This is the top of a frame that lowers twelve casting combs into a gel tank and lifts them out again. Quantity: 400 a year.

Positions are from the tank's centre, x lengthwise and y to the rear:
- Guide pegs, 6 mm, at x ±119.5, y 0. The plate slides on them.
- Contact posts, 4.25 mm across, at x ±119.5, y 40. They pass through and must not be touched.
- Two M4 thumb screws at x 86, y ±25, with 7 mm seats, clamp a comb carrier up against the underside.
- Two acrylic rails, 197 mm long, are bonded below the long sides with their outer faces 110 mm apart, and an acrylic stop bar is bonded across at x -100.

A lid rests on top by ledges 106 mm apart, and its inside is 260 x 114 mm. Fingers lift the plate by its ends. The wet gel resists with up to 20 N, and the frame itself weighs 3.6 N. The user must see the combs through it.

Clear acrylic shows the combs and cements to the rails. The plate is 250 x 110 mm: flush with the rails' outer faces, 2 mm under each lid ledge, and 5 mm short of the lid's inside at each end.

It is routed from 4 mm sheet and the showing edges are polished. Routing is chosen over laser cutting because laser-cut edges can craze in cement. Lifted by its ends with all 24 N taken at mid-span, the plate sees 24 x 240 / 4 = 1,440 N mm, or about 5 MPa, before the rails help.

The peg holes are 6.6 mm, 0.3 mm clear all round, and they locate the frame. The post holes are 6 mm, which leaves 0.87 mm round each post, so the pegs always touch first. The thumb screws pass through 4.8 mm holes, small enough for their 7 mm seats to bear on. The corners have a 4 mm radius.

The model, in OpenSCAD:

```openscad
// Frame plate.

$fn = 96;

GEL_W = 100;
TANK_L = 224;
WALL = 5;
TANK_W = GEL_W + 2 * WALL;
BLOCK_T = 15;
PEG_X = (TANK_L + BLOCK_T) / 2;  // pegs and posts stand midway through the blocks, BLOCK_T thick, that close the tank's ends
POST_Y = 40;
PEGS = [[-PEG_X, 0], [PEG_X, 0]];
POSTS = [[-PEG_X, POST_Y], [PEG_X, POST_Y]];
FRAME_L = 250;
FRAME_T = 4;
FRAME_R = 4;
PEG_HOLE = 6.6;
POST_HOLE = 6;
M4_CLEAR = 4.8;
KNOB_X = 86;  // the thumb screws clamp the carrier up against the plate
KNOB_Y = 25;
KNOBS = [[KNOB_X, -KNOB_Y], [KNOB_X, KNOB_Y]];
FRAME_HOLES = [[PEGS, PEG_HOLE], [POSTS, POST_HOLE], [KNOBS, M4_CLEAR]];

module rounded_rectangle(l, w, r) {
    offset(r = r)
        square([l - 2 * r, w - 2 * r], center = true);
}

linear_extrude(height = FRAME_T)
    difference() {
        rounded_rectangle(FRAME_L, TANK_W, FRAME_R);
        for (holes = FRAME_HOLES, place = holes[0])
            translate(place)
                circle(d = holes[1]);
    }
```
